- Collects current from two columns of solar cells and links them to terminals in two junction boxes. Worst current: 13.6 A, with the panel short-circuited.
- Datum: the first box's centre, at the ribbon's mid-thickness. The second box is at x = 368 mm.
- It lies in a 7 mm gap between cells and may not touch them.
- 64 wires of 0.3 mm are soldered across it between x = 11 and 357 mm.
- It leaves the laminate through openings 6 mm along x and 8 mm across, centred at x = 6.5 and 361.5 mm.
- The terminals' top faces are 8.0 mm above the datum. They cover x = 9 to 41 and 327 to 359 mm.
- The boxes are lowered over the ribbon's ends after lamination; joints are then soldered from above.
- One million a year.

Tinned copper strip, 4 x 0.4 mm, leaves 1.5 mm to the cells on either side. Its 1.6 mm² gives 0.0175 x 0.184 / 1.6 = 2 mΩ between the columns' centres, so it loses less than 0.4 W at 13.6 A.

The ends must pass through a box's floor and still lie flat on a terminal. The strip is therefore cut from the spool with both tails turned straight up. Once the boxes are on, each tail is folded over by 8 mm, and the two point toward each other. This puts 5.5 mm of tail on each terminal, open to the soldering iron from above.

All bends have an inside radius of 0.6 mm, one and a half times the thickness, which soft copper takes without cracking. The straight run between the tails is long enough for all 64 wires to land clear of the bends.

The part in OpenSCAD (millimetres):

```openscad
// Inner ribbon.

$fn = 96;

CELL_W = 182;
CELL_T = 0.13;
GAP = 2;
RIBBON_W = 4;
RIBBON_T = 0.4;
RIBBON_R = 0.8;
PITCH_X = CELL_W + GAP;
GLASS_T = 3.2;
FILM_T = 0.5;
BACKSHEET_T = 0.3;
LIP_T = 2.2;
SEAL_T = 0.5;
Z_GLASS = LIP_T + SEAL_T;
Z_FILM = Z_GLASS + GLASS_T;
Z_REAR_FILM = Z_FILM + FILM_T;
Z_CELL = Z_REAR_FILM - CELL_T / 2;  // the cells sink half their thickness into each film, which melts round them
Z_BACKSHEET = Z_REAR_FILM + FILM_T;
Z_REAR = Z_BACKSHEET + BACKSHEET_T;
BED_T = 1;
TERMINAL_T = 0.8;
TERMINAL_Z = 5.5;
TAIL_X = 6.5;
TAIL_FOLD = 8;
PLATE_TOP = TERMINAL_Z + TERMINAL_T;
BOX_PITCH = 2 * PITCH_X;
Z_RIBBON = Z_CELL + RIBBON_T / 2;
Z_BOX = Z_REAR + BED_T;
TAIL_H = Z_BOX + PLATE_TOP + RIBBON_T / 2 - Z_RIBBON;
UPRIGHT_H = TAIL_H + TAIL_FOLD - (2 - PI / 2) * RIBBON_R;

folded = true;

// A closed loop of ribbon, seen from the side, with its middle line h high.
module ribbon_loop(h) {
    module core()
        translate([TAIL_X + RIBBON_R, RIBBON_R])
            square([BOX_PITCH - 2 * (TAIL_X + RIBBON_R), h - 2 * RIBBON_R]);

    difference() {
        offset(r = RIBBON_R + RIBBON_T / 2) core();
        offset(r = RIBBON_R - RIBBON_T / 2) core();
    }
}

// The tail stands upright until its box is on, and is then folded onto the terminal.
module inner_ribbon_profile(folded) {
    if (folded)
        difference() {
            ribbon_loop(TAIL_H);
            translate([TAIL_X + TAIL_FOLD, TAIL_H - RIBBON_T])
                square([BOX_PITCH - 2 * (TAIL_X + TAIL_FOLD), 2 * RIBBON_T]);
        }
    else
        difference() {
            ribbon_loop(UPRIGHT_H + 2 * RIBBON_R);
            translate([0, UPRIGHT_H])
                square([BOX_PITCH, 3 * RIBBON_R]);
        }
}

rotate([90, 0, 0])
    linear_extrude(RIBBON_W, center = true)
        inner_ribbon_profile(folded);
```
